An aileron on a drone has a light foam core that needs a hard, smooth top face. Coordinates are along the hinge line from the inboard end, and aft of it, seen from above.

- The aileron's corners are at 0 / 1.5, 772 / 1.5, 772 / 31 and 0 / 68.9 mm.
- The core's top is one flat plane that rises forward from the trailing edge by 1 in 5. The core stops about 6.5 mm short of that edge, where the top and bottom faces meet.
- The foam dents easily, so its whole top must be covered.
- Air load 0.8 kPa; sun, rain and handling, -10 to 35 °C.
- Mass behind the hinge must be low, to avoid flutter.
- One port and one starboard aileron per aircraft: 120 faces a year.

Since the core's top is a true plane, its cover can be a flat blank with no forming at all. It is cut by laser from 0.5 mm polycarbonate sheet and painted. The foam carries it everywhere except the last few millimetres, so 0.5 mm is enough, and the mass behind the hinge stays low. Polycarbonate bends where a brittle sheet would chip at the trailing edge.

The blank isn't simply the plan view. The plane slopes by 1 in 5, which makes it about 2% deeper than it looks from above: roughly 68.7 mm at the inboard end and 30.1 mm at the outboard end, over 772 mm of length.

A flat blank without holes has no handed side. Turned over, the same piece fits the other aileron, so one cutting file makes all 120.

The part in OpenSCAD (millimetres):

```openscad
// Aileron upper skin, laid flat. The origin is the inboard corner of the trailing edge, at half the sheet's thickness; x runs outboard along that edge, and the hinge side lies toward -y.

$fn = 96;

CHORD = 360;
TIP_CHORD = 180;
SWEEP = 135;
PANEL = 916.5;
HINGE_Y = 291;
AILERON_FROM = 2;
AILERON_L = 772;
AILERON_SLOPE = 0.2;
HINGE_GAP = 1.5;
FACING = 0.5;

// A piece cut from sheet, about its middle plane.
module flat(thickness) {
    linear_extrude(height = thickness, center = true) children();
}

// Leading edge and chord of the outer wing, x from its root.
function station(x) = [SWEEP * x / PANEL, CHORD + (TIP_CHORD - CHORD) * x / PANEL];

AILERON_CHORDS = [for (x = [0, AILERON_L]) station(AILERON_FROM + x) * [1, 1] - HINGE_Y];
AILERON_PLAN = [
    [0, HINGE_GAP],
    [AILERON_L, HINGE_GAP],
    [AILERON_L, AILERON_CHORDS[1]],
    [0, AILERON_CHORDS[0]]
];
TRAILING = (AILERON_PLAN[2] - AILERON_PLAN[3]) / norm(AILERON_PLAN[2] - AILERON_PLAN[3]);

// A plan point laid flat: the skin slopes square to the trailing edge,
// so only its length in that direction grows.
function aileron_top(p) =
    let (d = p - AILERON_PLAN[3])
    [d * TRAILING, d * [-TRAILING[1], TRAILING[0]] * sqrt(1 + pow(AILERON_SLOPE, 2))];

corners = [for (p = AILERON_PLAN) aileron_top(p)];

flat(FACING) polygon(corners);
```
